- Closes the worm's bore in a robot's wrist and holds the worm's front bearing endwise.
- Datum: the housing's front face, on the worm's axis.
- Bore: Ø26.01 mm. The bearing's outer ring lies 2 mm inside the datum, where a shim picked at assembly leaves no end play, and may be touched only between Ø21 and Ø26. The shaft ends level with it and turns.
- Threads: four M3, 6 mm deep, 7.2 mm above and below the axis and 15.4 mm to either side.
- Thrust: 2.2 kN outward.
- Room: the face ends 21 mm above the axis. A fork sweeps past at 60 mm radius, about a cross axis 28 mm below and 28 mm behind the datum.
- Grease inside, rain outside.
- 25 a year.

Thrust goes from the bearing's outer ring through the cap into four screws, 0.55 kN each, which M3 takes easily. So the cap can be thin, and the fork asks that it is. With a Ø42 disc 3 mm thick, the farthest edge lies √(31² + 49²) = 58 mm from the fork's axis, 2 mm inside its sweep. The four screws are countersunk, flush with its face.

A ring on the back, Ø21 to Ø25.9 and 2 mm high, reaches into the bore and bears on the outer ring alone. Inside it the cap is hollow, which leaves 2 mm over the turning shaft. The middle is closed, to keep the grease in. But a disc laid bare on the housing would let grease out and rain in under it. So the cap is set on a 1 mm bead of flange sealant round the bore, in the 2.3 mm between its edge and the screw holes, with both faces first wiped free of grease. The shim is picked with the cap dry, and the screws then press the bead out until metal meets metal, so that it adds no end play.

It is turned from 6061, drilled, countersunk and anodised. At 2.2 kN the disc shears at only 9 MPa, but bending decides. On each side of the middle two screws hold 1.1 kN at 15.4 mm, while half the ring is pressed at 7.5 mm: 1100 N × 7.9 mm = 8.7 N m. Over a section 42 mm wide and 3 mm thick (63 mm³) that makes 138 MPa, about half the yield of 6061-T6.

The part in CadQuery (millimetres):

```python
"""Worm cap. z runs outward along the worm's axis and x points up; the housing's front face, the datum, lies at z = WRIST_R."""

import math
import cadquery as cq

WRIST_R = 28
WORM_SHOULDER = WRIST_R - 2  # the outer faces of the worm's two bearings


def polar(r, angle):
    return r * math.cos(math.radians(angle)), r * math.sin(math.radians(angle))


CLEAR = {2: 2.4, 3: 3.4, 4: 4.5, 5: 5.5, 6: 6.6, 8: 9}

WORM_CAP_SCREWS = [polar(17, a) for a in (65, 115, 245, 295)]


def make_worm_cap():
    """It is set on a 1 mm bead of flange sealant round the bore, inside the screws."""
    spigot = (
        cq.Workplane("XY", origin=(0, 0, WORM_SHOULDER))
        .circle(12.95)
        .circle(10.5)
        .extrude(WRIST_R - WORM_SHOULDER)
        .faces("<Z")
        .edges(cq.selectors.RadiusNthSelector(-1))
        .chamfer(0.3)
    )
    return (
        cq.Workplane("XY", origin=(0, 0, WRIST_R))
        .circle(21)
        .extrude(3)
        .union(spigot)
        .faces(">Z")
        .workplane(origin=(0, 0, WRIST_R + 3))
        .pushPoints(WORM_CAP_SCREWS)
        .cskHole(CLEAR[3], 2 * 1.12 * 3, 90)  # ISO 10642
    )


result = make_worm_cap()
```
